When a child holds a leg of this walking toy, its last drive gear must let the crank stand still, slipping at 0.045 to 0.065 N m. Measured along the crank's axis from the toy's mid-plane, it meshes with a 22-tooth acetal gear of module 0.5 whose teeth lie from 11.8 to 14.6 mm, 16.5 mm away; it faces an acetal ring, 16.4 mm across, at 13.5 mm with ten teeth 0.7 mm high, ramped at 25 degrees between radii of 5.7 and 7.9 mm, and turns on that ring's spigot, which tapers from 6.6 to 6.4 mm. A spring of 0.9 mm wire, 11.4 mm outside, stands on a seat at -13.5 mm and gives the right 9 N at a length of 24.7 mm; the box is greased, the crank makes 75 rpm, and 100,000 gears are needed a year.

The centre distance sets the teeth: 2 x 16.5/0.5 - 22 = 44. Both neighbours are acetal, so this gear is nylon, moulded with its face teeth in one shot.

Those teeth lie in a 17 mm recess, which lets the clutch engage within the gear's own 2.8 mm width. Behind the recess is a 1.6 mm web. Its back face lies at 11.2 mm, which gives the spring its 24.7 mm.

When the clutch slips, the gear slides back about 0.7 mm. That leaves 2.1 mm of tooth width in mesh. To keep it square while it slides, a hub runs 6 mm behind the web, so the bore is 7.6 mm long. The bore is 6.8 mm at the recess and narrows slightly with its draft, like the spigot. The hub is 9.3 mm across and centres the spring, whose inside is 9.6 mm.

The part in FreeCAD (millimetres):

```python
"""Clutch gear. z = 0 is the back of its teeth, 11.8 mm from the toy's mid-plane, and z points toward the acetal ring."""

import math
import FreeCAD as App
import Part
from FreeCAD import Vector

WALL = 1.6
GEAR_M, GEAR_LASH = 0.5, 0.07
CLUTCH_T = 44
TRAIN_X = 11.8, 14.6  # the faces of the spur gears
DOG_X, DOG_R, DOG_TEETH, DOG_DEPTH, DOG_LAND = (13.5, 14.9), (5.7, 7.9), 10, 0.7, 0.15  # flange, radii and ramps of 25 degrees: it slips at 0.045 to 0.065 N m
CLUTCH_WEB, SPIGOT_R = DOG_X[0] - DOG_DEPTH - WALL, 3.3  # the clutch gear's face for the spring, and the spigot that it turns and slides on


def polar(radius, angle):
    return Vector(radius * math.cos(math.radians(angle)), radius * math.sin(math.radians(angle)), 0)


def rod(diameter, start, end, draft=0.5):
    """A pin, boss or hole of that diameter at start, narrowing toward end by the draft (widening if that is negative)."""
    length = abs(end - start)
    return Part.makeCone(diameter / 2, diameter / 2 - length * math.tan(math.radians(draft)), length,
                         Vector(0, 0, start), Vector(0, 0, end - start))


def gear_outline(module, teeth, lash):
    """20 degree involute teeth, each thinner by lash; one points along +x."""
    pitch = module * teeth / 2
    base, root, tip = pitch * math.cos(math.radians(20)), pitch - 1.25 * module, pitch + 0.95 * module
    involute = lambda r: math.tan(math.acos(base / r)) - math.acos(base / r)
    half = lambda r: math.degrees((math.pi * module / 2 - lash) / (2 * pitch) + involute(pitch) - involute(r))
    low = max(base, root + 0.25 * module)
    flank = [(root, half(low) * (0.9 if teeth < 14 else 1)), *((r, half(r)) for r in (low, (low + tip) / 2, tip))]
    edges = []
    for k in range(teeth):
        up, down = ([polar(r, 360 * k / teeth + way * a) for r, a in flank] for way in (-1, 1))
        after = polar(root, 360 * (k + 1) / teeth - flank[0][1])
        edges += [
            Part.LineSegment(up[0], up[1]).toShape(),
            Part.Arc(up[1], up[2], up[3]).toShape(),
            Part.LineSegment(up[3], down[3]).toShape(),
            Part.Arc(down[3], down[2], down[1]).toShape(),
            Part.LineSegment(down[1], down[0]).toShape(),
            Part.LineSegment(down[0], after).toShape(),
        ]
    return Part.Face(Part.Wire(edges))


def face_teeth(count, inner, outer, root, tip, land):
    """A ring of radial V teeth that stand from z = root to z = tip; land is the share of a pitch that is flat at each tip, and between two teeth."""
    ends = []
    for r in (inner, outer):
        foot, top = (r * math.tan(math.pi / count * share) for share in (1 - land, land))
        ends.append(Part.makePolygon([Vector(r, -foot, root), Vector(r, foot, root), Vector(r, top, tip),
                                      Vector(r, -top, tip), Vector(r, -foot, root)]))
    tooth = Part.makeLoft(ends, True, True)
    return [tooth.rotated(Vector(0, 0, 0), Vector(0, 0, 1), 360 * k / count) for k in range(count)]


width, floor, web = TRAIN_X[1] - TRAIN_X[0], DOG_X[0] - DOG_DEPTH - TRAIN_X[0], CLUTCH_WEB - TRAIN_X[0]
gear = gear_outline(GEAR_M, CLUTCH_T, GEAR_LASH).extrude(Vector(0, 0, width))
gear = gear.multiFuse([rod(19.4, 0, web, 3), rod(2 * SPIGOT_R + 2.7, web, web - 6)]).removeSplitter()
gear = gear.cut(rod(2 * DOG_R[1] + 1.2, floor, width + 1, -2))
gear = gear.multiFuse(face_teeth(DOG_TEETH, *DOG_R, floor, floor + DOG_DEPTH - 0.03, DOG_LAND)).removeSplitter()
gear = gear.cut(rod(2 * SPIGOT_R + 0.2, floor, web - 6))

result = gear
Part.show(result)
```
